A survey robot's head has a round housing in two halves; this is the rear one. Datum: head axis and top of the sensor plate inside; angles from straight back, mm.

- Sensor plate: radius 117, with M4 threads at radius 108, at 0° and ±72°.
- Two fisheye cameras look out at ±36°, 19.5 above the plate. Their barrels are 30 across and end at radius 141; the glass domes reach 148. The housing must not touch them.
- Two more cameras look out at ±108°, through the front half.
- Lid: outside radius 139, its rim at height 58.
- Column cover below: inside radius 109, outside 112, top edge at −42.4, with M3 screws at −54, ±80°.
- The front half meets this one 8 behind the axis.
- It is fitted before the cameras, which come in from above and slide outward into place.
- Indoor public use; 20 a year.

The housing must hide the cameras without holding them, so it is fixed to the sensor plate and leaves 0.5 mm round each lens barrel. Lens dishes, inner tabs and a lower skirt point in several directions. Sintered PA12 makes them in one piece, which is then painted.

The wall is 3 mm thick with an outside radius of 139 mm, and it stops 1 mm below the lid. Each lens looks out through a 31 mm hole in a bezel that reaches radius 146 mm, so the glass stands 2 mm clear of it. A shallow dish, about 90 × 66 mm at its mouth, surrounds the bezel.

Three tabs, 24 mm wide and 5 mm thick, lie on the plate and take M4 screws from above, reached with the lid off. Their 4.5 mm holes leave 0.25 mm of play each way, and sintering is true to about 0.3 mm; together that is 0.55 mm, more than the gap round the barrels. So the screws stay loose until the cameras are in, and are tightened once the housing is centred on both lenses.

Below, the chin narrows to the column, and a 3 mm skirt enters it. Two bosses there take brass M3 inserts for the column's screws. The seam, 8 mm behind the axis, passes behind the side cameras' dishes.

CAD program (FreeCAD, mm):

```python
"""Head rear. z = 0 is the ground under the robot, and the sensor plate's top is at z = 1078. Straight back is +Y; angles in this program run from straight ahead, -Y."""

import math
import FreeCAD as App
import Part
from FreeCAD import Vector

HEIGHT = 1300
PLATE = 5
WALL = 3
SEAM = 0.4
WIDE_SEAM = 1
COLUMN_R, COLUMN_TOP = 112, 1036
SEAM_ANGLE = 10
COLUMN_SCREW_Z = 1024
HEAD_R = 139
CHIN_TOP = 1056
CHIN_R = 6
HEAD_TOP = 1136
HEAD_SEAM_Y = 8
CAMERA_Z, CAMERA_ANGLES = 1097.5, (144, 216)
SCOOP_W = 98
SCOOP_H = 66
SCOOP_FLOOR = 128
BEZEL_D = 52
BEZEL_END = 146
LENS_D = 30
CAMERA_W = 29
CARRIER_TOP = CAMERA_Z - CAMERA_W / 2 - PLATE
TAB_R = 108
TAB_W = 24
TAB_T = 5
TAB_ANGLES = (108, 180, 252)
CLEAR = {4: 4.5}
X, Z = Vector(1, 0, 0), Vector(0, 0, 1)


def outward(shape, angle, z):
    """Turns a shape that stands on the origin so that it points out from the head's axis, at an angle from straight ahead."""
    place = App.Placement(Vector(0, 0, z), App.Rotation(Z, angle) * App.Rotation(X, 90))
    return shape.transformed(place.toMatrix())


def turned(*corners):
    """A round piece, from the corners (radius, z) of its half section."""
    points = [Vector(r, 0, z) for r, z in corners]
    return Part.Face(Part.makePolygon(points + points[:1])).revolve(Vector(0, 0, 0), Z, 360)


def rounded_rectangle(w, h, r, z):
    x, y = w / 2, h / 2
    c = r * (1 - math.sqrt(0.5))
    curves = [
        Part.LineSegment(Vector(r - x, -y, z), Vector(x - r, -y, z)),
        Part.Arc(Vector(x - r, -y, z), Vector(x - c, c - y, z), Vector(x, r - y, z)),
        Part.LineSegment(Vector(x, r - y, z), Vector(x, y - r, z)),
        Part.Arc(Vector(x, y - r, z), Vector(x - c, y - c, z), Vector(x - r, y, z)),
        Part.LineSegment(Vector(x - r, y, z), Vector(r - x, y, z)),
        Part.Arc(Vector(r - x, y, z), Vector(c - x, y - c, z), Vector(-x, y - r, z)),
        Part.LineSegment(Vector(-x, y - r, z), Vector(-x, r - y, z)),
        Part.Arc(Vector(-x, r - y, z), Vector(c - x, c - y, z), Vector(r - x, -y, z)),
    ]
    return Part.Wire([curve.toShape() for curve in curves])


def scoop(grow=0.0):
    """The dish round a lens, along z from the head's axis."""
    wires = [rounded_rectangle(SCOOP_W + 2 * grow + spread, SCOOP_H + 2 * grow + spread / 2, 22 + grow + spread / 4, r)
             for r, spread in ((SCOOP_FLOOR - grow, -12), (HEAD_R + 1, 0))]
    return Part.makeLoft(wires, True)


def lens_bezel():
    return turned((LENS_D / 2, SCOOP_FLOOR - 1), (BEZEL_D / 2, SCOOP_FLOOR - 1), (BEZEL_D / 2, BEZEL_END - 2),
                  (BEZEL_D / 2 - 2, BEZEL_END), (LENS_D / 2 + 4, BEZEL_END), (LENS_D / 2, BEZEL_END - 6))


def head_shell():
    """Chin and wall of the head, with the rear camera dishes, and the skirt that holds the column."""
    skirt, low = COLUMN_R - WALL, COLUMN_SCREW_Z - 10
    shell = turned((skirt - 3, low), (skirt - 1, low), (skirt, low + 1), (skirt, COLUMN_TOP), (COLUMN_R, COLUMN_TOP),
                   (HEAD_R, CHIN_TOP), (HEAD_R, HEAD_TOP - WIDE_SEAM), (HEAD_R - WALL, HEAD_TOP - WIDE_SEAM),
                   (HEAD_R - WALL, CHIN_TOP + 1.5), (COLUMN_R - 1, COLUMN_TOP + WALL), (skirt - 3, COLUMN_TOP + WALL))
    shell = shell.makeFillet(CHIN_R, [e for e in shell.Edges if abs(e.CenterOfMass.z - CHIN_TOP) < 0.01])

    # Camera dishes
    inside = Part.makeCylinder(HEAD_R - 1, HEIGHT)
    backing, dish, bezel = scoop(2.5), scoop(), lens_bezel()
    bore = Part.makeCylinder(LENS_D / 2 + 0.5, BEZEL_END)
    shell = shell.fuse([outward(backing, a, CAMERA_Z).common(inside) for a in CAMERA_ANGLES])
    shell = shell.cut([outward(dish, a, CAMERA_Z) for a in CAMERA_ANGLES])
    shell = shell.fuse([outward(bezel, a, CAMERA_Z) for a in CAMERA_ANGLES])
    shell = shell.cut([outward(bore, a, CAMERA_Z) for a in CAMERA_ANGLES])

    # Tabs
    added, holes = [], []
    tab = Part.makeBox(HEAD_R - TAB_R + 6, TAB_W, TAB_T, Vector(TAB_R - 8, -TAB_W / 2, CARRIER_TOP))
    tab_hole = Part.makeCylinder(CLEAR[4] / 2, TAB_T, Vector(TAB_R, 0, CARRIER_TOP))
    for angle in TAB_ANGLES:
        added.append(tab.rotated(Vector(0, 0, 0), Z, angle - 90))
        holes.append(tab_hole.rotated(Vector(0, 0, 0), Z, angle - 90))

    # Bosses behind the rim, with pockets for M3 heat-set inserts
    boss = Part.makeCylinder(5, 8.5, Vector(0, 0, skirt - 9))
    pocket = Part.makeCylinder(2, 7 + WALL, Vector(0, 0, skirt - 7))
    for angle in (90 + SEAM_ANGLE, -90 - SEAM_ANGLE):
        added.append(outward(boss, angle, COLUMN_SCREW_Z))
        holes.append(outward(pocket, angle, COLUMN_SCREW_Z))

    return shell.fuse(added).cut(holes)


rear = Part.makeBox(4 * HEAD_R, 2 * HEAD_R, HEIGHT, Vector(-2 * HEAD_R, HEAD_SEAM_Y + SEAM / 2, 0))

result = head_shell().common(rear).removeSplitter()
Part.show(result)
```
